One half of the shielding shell round an optical plug; the cage's heat sink rides on it. Datum: head shoulder x = 0 (nose positive), centreline y = 0, depth from the seam.

- Cage: 18.35 wide, 4.25 deep, tip x 52.4. Its stop, 10.6 wide and 1.2 deep, meets x 48.2; flaps catch both flanks at x 18.6.
- Board underside 1.0 beyond the seam; edges supportable at y 5.4 to 6.5, x 4 to 23, and at y 7 to 7.75, x 26 to 36.7. Parts reach 2.7 deep.
- Two 4.5x3.5x1 heat pads on it, x 27.3, y ±5.1, pressed to 0.8.
- Cable flange: hexagon 8 across flats, 1.4 thick, rear face x −14.2; pulls 125 N rearwards, shared with the other half.
- M1.6 screws arrive at (−3.7, ±6.2) and (40.5, ±7.2), 3.2 and 3.8 deep.
- Release strips 4.6 high slide 2.3 rearwards along the flanks, inner faces y ±8.75. From x 13.4 they dip to y ±7.8, then rise to a crest, 2.2 high, that lifts the flaps; they end at x 22.
- Release springs, 1.8 diameter, lie at y ±7.6, x −13.8 to −5.6, their axes 0.5 beyond the seam.
- Cable boot: collar 9.4 wide and 8 high, x −16.8 to −15.3, with a neck of 6.8 diameter behind it. Between collar and flange the cable's shoulder is 4.2 in diameter.
- Conductive cord, 0.6 diameter, seals the seam.
- 200,000 a year.

The half must shield, conduct heat and carry latch loads in thin walls, at 200,000 a year. That points to zinc die casting, plated with copper and nickel. The floor over the board's parts is 1.0 mm thick, leaving 0.55 mm above the tallest.

The flank grooves are open to the seam, so the die needs no slides. Their floors lie at y = 8.65, 0.1 mm inside the strips, then fall from x 11.1 to y = 7.8 at x 15.3, so that the strips' dips can slide back 2.3 mm. The cable flange's slot has 2° of draft and is sized at its floor: 1.66 mm for a 1.4 mm flange.

Tongues 1.0 mm high rise past the seam and carry the board's edges. Two pedestals rise 0.2 mm past it and leave 0.8 mm for the pads. The cord's groove is 0.48 mm deep, a 20% squeeze.

Screw holes are drilled and tapped from the seam: threads 3.9 mm deep at the head, right through at the nose. Two cast dowels, 1.4 mm in diameter, locate the other half. The stop recess is 11 mm wide and 1.4 mm deep.

The part in CadQuery (millimetres):

```python
"""Base."""

from math import cos, radians
import cadquery as cq

WIDTH, HEIGHT, TIP = 18.35, 8.5, 52.4
STOP, STOP_W, STOP_DEPTH = TIP - 4.2, 11, 1.4  # recess for the cage's stop
LATCH = STOP - 29.6  # the shoulders behind which the cage's flaps drop
LEAD_L, LEAD_DEPTH = 0.5, 0.3  # a lifted flap slides off over this chamfer
CARD_W = 16.4
CARD_T = 1
CARD_Z = HEIGHT / 2 - 2.25  # the board's far face, measured beyond the seam
MOUTH, GUARD_T = 44.6, 2.3  # the side walls end here; the base runs on as a guard
REAR = -18
STEP = -11.2
BASE_HEAD = 5.85
DRAFT, CORE_DRAFT, EDGE_R, PLAY = 0.6, 2.5, 0.3, 0.1
FLOOR, ROOM_FROM, ROOM_TO, NARROW = HEIGHT / 2 - 1, -11.4, 43.4, 5.4
BAY = (25, 37.7, 7)  # from, to and half width
ROOMS = [(ROOM_FROM, ROOM_TO, 3.7), (2, ROOM_TO, NARROW), BAY]
TRACK_GAP = 0.2  # between the nose's bulkheads and the board
DOWEL, DOWEL_D, DOWEL_H = (-0.6, 7.1), 1.4, 1  # cast on the base, to pilot the cover
HEAD_SCREW, NOSE_SCREW = (-3.7, 6.2), (40.5, 7.2)
SCREW_D = 1.6
TAP_DRILL, TAP_DEPTH, DRILL_DEPTH = 1.25, 3.9, 4.5
SHEET, BEND_R, ARM_R = 0.4, 0.4, 0.6
STROKE = 2.3  # brings the crest under the tip of the cage's flap
ARM_Y = 8.95
ARM_H = 4.6
GROOVE_Y = ARM_Y - SHEET / 2 - PLAY
RAMP_X = 13.4
VALLEY_X = 18.2
SLOT_END = 22.3
POCKET_Y = 7.8
CREST_H = 2.2
FINGER_X = -5.6
SPRING_D = 1.8
SPRING_L = 8.2
SPRING_Y, SPRING_Z, SPRING_POCKET = 7.6, 0.5, SPRING_D / 2 + PLAY  # the spring's axis lies SPRING_Z beyond the seam, in the cover
FLANGE_X, FLANGE_AF, FLANGE_T = -14.2, 8, 1.4  # a hexagon, so that the cable can't twist the fibres
FLANGE_D = FLANGE_AF / cos(radians(30))
FLANGE_PLAY = 0.25  # before the flange, at the floor of its drafted slot; the gasket's end holds it against the rear wall
SHOULDER_D = 4.2
COLLAR_FROM, COLLAR_TO, COLLAR_W, COLLAR_H, NECK_D = -16.8, -15.3, 9.4, 8, 6.8
BOARD_FROM, BOARD_REAR_W, BOARD_WIDE, BOARD_BAY_W = 3, 13, 24, 15.5
NOTCH_FROM = NOSE_SCREW[0] - 1.8
PAD_GAP = 0.8
TOP_PAD, TOP_PAD_AT = (4.5, 3.5), (27.3, 5.1)
GASKET_R = 0.6
CHANNEL_W = 0.7
CHANNEL_DEPTH = 0.48
GASKET_Y, GASKET_STEP = (4.7, (BOARD_REAR_W + CHANNEL_W) / 2, (BOARD_BAY_W + CHANNEL_W) / 2), BOARD_WIDE - 0.7
GASKET_PATH = [(FLANGE_X + FLANGE_T - 0.1, 4.2), (ROOM_FROM + 1, GASKET_Y[0]), (0, GASKET_Y[0]), (BOARD_FROM - 1, GASKET_Y[1]),
               (GASKET_STEP, GASKET_Y[1]), (GASKET_STEP, GASKET_Y[2]), (NOTCH_FROM, GASKET_Y[2])]


def strip(x0, x1, y0, y1, r=0, z=0):
    sketch = cq.Sketch().rect(x1 - x0, y1 - y0)
    if r:
        sketch = sketch.vertices().fillet(r)
    return cq.Workplane("XY", origin=((x0 + x1) / 2, (y0 + y1) / 2, z)).placeSketch(sketch)


def pair(x, y):
    return [(x, y), (x, -y)]


def block(x0, x1, half, height, r=EDGE_R, corner=0, draft=DRAFT):
    return strip(x0, x1, -half, half, corner).extrude(height, taper=draft).edges(">Z").fillet(r)


def shell_half(tip, lip_t, head, rear, spring_z):
    """What base and cover share, standing on the seam."""
    out = WIDTH
    ramp, valley, lead = RAMP_X - STROKE, VALLEY_X - STROKE - ARM_R, LATCH + LEAD_L
    flank = (  # groove of the slider's arm, with the latch pocket and its shoulder
        cq.Workplane("XY")
        .polyline([(STEP - 1, GROOVE_Y), (ramp, GROOVE_Y), (valley, POCKET_Y), (LATCH, POCKET_Y),
                   (LATCH, WIDTH / 2 - LEAD_DEPTH), (lead, WIDTH / 2), (lead, out), (STEP - 1, out)])
        .close()
        .extrude(ARM_H / 2 + PLAY)
        .union(strip(valley + 1, SLOT_END, POCKET_Y, out, 0.4).extrude(CREST_H / 2 + PLAY))
        .union(strip(FINGER_X - SPRING_L, FINGER_X + SHEET + 2 * PLAY, SPRING_Y - SPRING_POCKET, out)
               .extrude(spring_z + SPRING_POCKET))  # spring pocket
        .mirror("XZ", union=True)
    )
    half = (
        block(STEP, tip, WIDTH / 2, HEIGHT / 2)
        .union(block(STEP, 0, WIDTH / 2, head))
        .union(block(REAR, STEP + 1, GROOVE_Y, rear, BEND_R))
        .cut(flank)
        .cut(strip(MOUTH, TIP + 1, -out, out).extrude(HEIGHT / 2 - lip_t, taper=CORE_DRAFT))
    )
    for x0, x1, y in ROOMS:
        half = half.cut(block(x0, x1, y, FLOOR, 0.4, 0.8, CORE_DRAFT))
    # Seats of the boot's collar and the anchor's flange
    for x0, x1, w, h in ((COLLAR_FROM, COLLAR_TO, COLLAR_W, COLLAR_H), (FLANGE_X, FLANGE_X + FLANGE_T + FLANGE_PLAY, FLANGE_D, FLANGE_AF)):
        half = half.cut(strip(x0 - 0.15, x1 + 0.15, -w / 2 - 0.25, w / 2 + 0.25, 0.4).extrude(h / 2 + PLAY, taper=2))
    for x0, x1, d in ((REAR - 1, COLLAR_TO - 0.5, NECK_D), (COLLAR_FROM, ROOM_FROM + 1, SHOULDER_D + PLAY)):
        half = half.cut(cq.Workplane("YZ", origin=(x0, 0, 0)).circle(d / 2).extrude(x1 - x0))
    return half


def base_casting():
    base = shell_half(TIP, GUARD_T, BASE_HEAD, BASE_HEAD, -SPRING_Z)
    # the gasket's groove, swept from its front end
    path = cq.Wire.makePolygon([cq.Vector(x, y, 0) for x, y in reversed(GASKET_PATH)]).fillet(GASKET_R)
    groove = (
        cq.Workplane("YZ", origin=(*GASKET_PATH[-1], 0))
        .rect(CHANNEL_W, 2 * CHANNEL_DEPTH)
        .sweep(path)
    )
    base = base.cut(groove).cut(groove.mirror("XZ"))
    base = base.union(cq.Workplane("XY").pushPoints(pair(*DOWEL)).circle(DOWEL_D / 2).extrude(-DOWEL_H, taper=2 * CORE_DRAFT))
    (x, y), (length, width), top = TOP_PAD_AT, TOP_PAD, PAD_GAP + CARD_T - CARD_Z
    pedestals = (  # pedestals of the top pads
        strip(BAY[0] - 0.2, x + length / 2 + 0.2, y - width / 2 - 0.15, BAY[2] + 0.5, 0.4, FLOOR)
        .extrude(-(FLOOR - top), taper=CORE_DRAFT)
        .mirror("XZ", union=True)
    )
    base = base.union(pedestals)
    base = base.cut(strip(STOP, TIP + 1, -STOP_W / 2, STOP_W / 2, 0.2, HEIGHT / 2).extrude(-STOP_DEPTH))
    tongues = (  # tongues that enter the cover; a larger pad in the cover presses the board onto them
        strip(BOARD_FROM + 1, BOARD_WIDE - 1, NARROW, BOARD_REAR_W / 2)
        .extrude(-(CARD_Z - CARD_T))
        .union(strip(BAY[0] + 1, BAY[1] - 1, BAY[2], BOARD_BAY_W / 2).extrude(-(CARD_Z - CARD_T)))
        .mirror("XZ", union=True)
    )
    base = base.union(tongues)
    return base.union(strip(ROOM_TO, MOUTH, -CARD_W / 2, CARD_W / 2).extrude(-(CARD_Z - CARD_T - TRACK_GAP)))  # bulkhead


def drill(at, diameter, depth):
    return cq.Workplane("XY").pushPoints(pair(*at)).circle(diameter / 2).extrude(depth)


result = (
    base_casting()
    .cut(drill(HEAD_SCREW, SCREW_D, TAP_DEPTH))
    .cut(drill(HEAD_SCREW, TAP_DRILL, DRILL_DEPTH))
    .cut(drill(NOSE_SCREW, SCREW_D, HEIGHT))
)
```
